Two upright coil springs carry most of the weight of a robot's floating brush head. Each needs a seat at both ends, and we want one piece for top and bottom.

- Spring: 3 mm wire, 26 mm outside, 20 inside, closed ends. Unloaded, one is 66 mm long and the other 76. With the head level both are held at 52 mm; as it moves, the room between the seats goes from about 38 to 67.
- It must not slip sideways while the head tilts a few degrees.
- Top: the seat hangs under a 3 mm shelf with a 4.5 mm hole, held by an M4 × 16 screw from above.
- Bottom: the seat rests on the tip of an M6 set screw, which turns to adjust the spring and must not wander off.
- Highest spring force about 280 N.
- Spray water.
- Quantity: 800 a year.

Both jobs lie on one axis, so one turned piece does them. I make it from 6061 bar.

The spring stands on a flange 26 mm across, its own outside diameter, and 3 mm thick. A spigot of 19.5 mm enters the coil with a quarter of a millimetre all round and reaches 9 mm up, past the closed end coils, so tilting can't throw the spring off. With the spring at 38 mm, the two spigots still have 20 mm between them. With the seats 67 mm apart, the shorter spring is about 1 mm loose, and the spigots still hold it.

From the flange side comes a recess, 6.2 mm across and 5 deep, that traps the M6 tip. An M4 thread goes on through the remaining 7 mm. At the top, the shelf's screw passes the recess and holds in that thread; at the bottom, the thread stays empty.

CAD program (build123d, mm):

```python
"""Spring seat. Its spigot enters the spring. The upper one is screwed to the ledge; the lower one takes the set screw's tip in its recess."""

import math
from build123d import *

RIGHT = (1, 0, 0)
FORE = (0, 1, 0)
DOWN = (0, 0, -1)
LEAD_IN = 0.5
SPRING_D = 26
SEAT_T = 3
SEAT_SPIGOT = (19.5, 9)
SEAT_RECESS = (6.2, 5)
BELOW = (Align.CENTER, Align.CENTER, Align.MAX)


def aim(point, way, across=None):
    """A place whose z axis points along way."""
    return Location(Plane(point, x_dir=across or (FORE if abs(Vector(way).X) > 0.9 else RIGHT), z_dir=way))


def outline(points):
    """A face inside straight edges; a third number rounds that corner."""
    if sum(a[0] * b[1] - a[1] * b[0] for a, b in zip(points, points[1:] + points[:1])) < 0:
        points = points[::-1]
    corners = []
    for before, here, after in zip(points[-1:] + points[:-1], points, points[1:] + points[:1]):
        corner, radius = Vector(*here[:2]), sum(here[2:])
        back, on = ((Vector(*p[:2]) - corner).normalized() for p in (before, after))
        half = math.radians(back.get_angle(on)) / 2
        corners.append([corner + back * (radius / math.tan(half)), corner + (back + on).normalized() * (radius / math.sin(half) - radius),
                        corner + on * (radius / math.tan(half))] if radius else [corner])
    edges = [Edge.make_three_point_arc(*c) for c in corners if len(c) > 1]
    edges += [Edge.make_line(a[-1], b[0]) for a, b in zip(corners, corners[1:] + corners[:1]) if (a[-1] - b[0]).length > 1e-6]
    face = Face(Wire.combine(edges)[0])
    return face if face.normal_at().Z > 0 else -face


def turned(outside, bore=(), lead=LEAD_IN):
    """The half section of a turned piece, from rows of (diameter, from z, to z); ends and mouths get a lead-in."""
    def side(rows, way):
        points = [(d / 2, z) for d, *ends in rows for z in ends]
        (r0, z0), (r1, z1) = points[0], points[-1]
        return [(r0 - way * lead, z0), (r0, z0 + lead), *points[1:-1], (r1, z1 - lead), (r1 - way * lead, z1)]
    inside = side(bore, -1) if bore else [(0, outside[0][1]), (0, outside[-1][2])]
    return Plane.XZ * outline(side(outside, 1) + inside[::-1])


def holes(points, way, diameter, depth):
    """Holes that start at the points, on a face that looks along way."""
    with Locations(*[aim(p, way) for p in points]):
        Cylinder(diameter / 2, depth, align=BELOW, mode=Mode.SUBTRACT)


spigot, length = SEAT_SPIGOT
with BuildPart() as seat:
    revolve(turned([(SPRING_D, 0, SEAT_T), (spigot, SEAT_T, SEAT_T + length)]), Axis.Z)
    Hole(2)
    holes([(0, 0, 0)], DOWN, *SEAT_RECESS)

result = seat.part
```
